An alumina card carries an inverter's circuit and has to be soldered to a flat, nickel-plated copper base. Solder does not wet alumina, so the card's underside needs a face that it does wet, which is this part.

With the module's centre as datum, the card runs from x = -2.5 to 52.5 mm and y = -23 to 23 mm, and is 0.32 mm thick. Its two corners at x = 52.5 are cut 7.5 mm at 45°. The circuit on top is 0.3 mm copper and stops 1 mm from the card's edge.

Circuit and base are tested against each other at 2500 V AC. The way along the ceramic round the card's edge, under gel, must be at least 2 mm. The chips' heat passes straight down through this part. The card must stay flat through furnace and soldering. One per module, 100,000 a year.

Copper conducts the heat and takes solder. An oxygen-free grade suits the furnace braze that joins it to the alumina.

The thickness follows the circuit's: 0.3 mm on both faces, so that the two coppers pull on the thin ceramic about equally as they cool. The balance is not perfect, because the top copper is divided by gaps and this sheet is whole.

The outline is the card's, drawn in by 1 mm: 53 x 44 mm, with the two outer corners cut 7 mm. Along the ceramic, the way round the edge is then 1 + 0.32 + 1 = 2.3 mm. Everywhere inside that margin there is copper, so no chip stands over a void.

It is a plain blank from a press tool, with 0.3 mm radii at the corners.

The model, in CadQuery:

```python
"""Inverter back foil."""

import cadquery as cq

CERAMIC_END = 52.5
CERAMIC_W = 46
CERAMIC_CUT = 7.5
INVERTER_L = 55
FOIL_T = 0.3
FOIL_R = 0.3
MARGIN = 1


def card(length, side, inset=0):
    """The card's outline, drawn in by `inset`; its two outer corners are cut at 45 degrees."""
    inner, x, y, cut = CERAMIC_END - length + inset, CERAMIC_END - inset, CERAMIC_W / 2 - inset, CERAMIC_CUT - inset / 2
    return [(side * u, side * v) for u, v in ((inner, -y), (x - cut, -y), (x, cut - y), (x, y - cut), (x - cut, y), (inner, y))]


INVERTER_FOIL = card(INVERTER_L, 1, MARGIN)

island = (
    cq.Workplane("XY")
    .polyline(INVERTER_FOIL)
    .close()
    .extrude(FOIL_T)
    .edges("|Z")
    .fillet(FOIL_R)
)

result = island
```
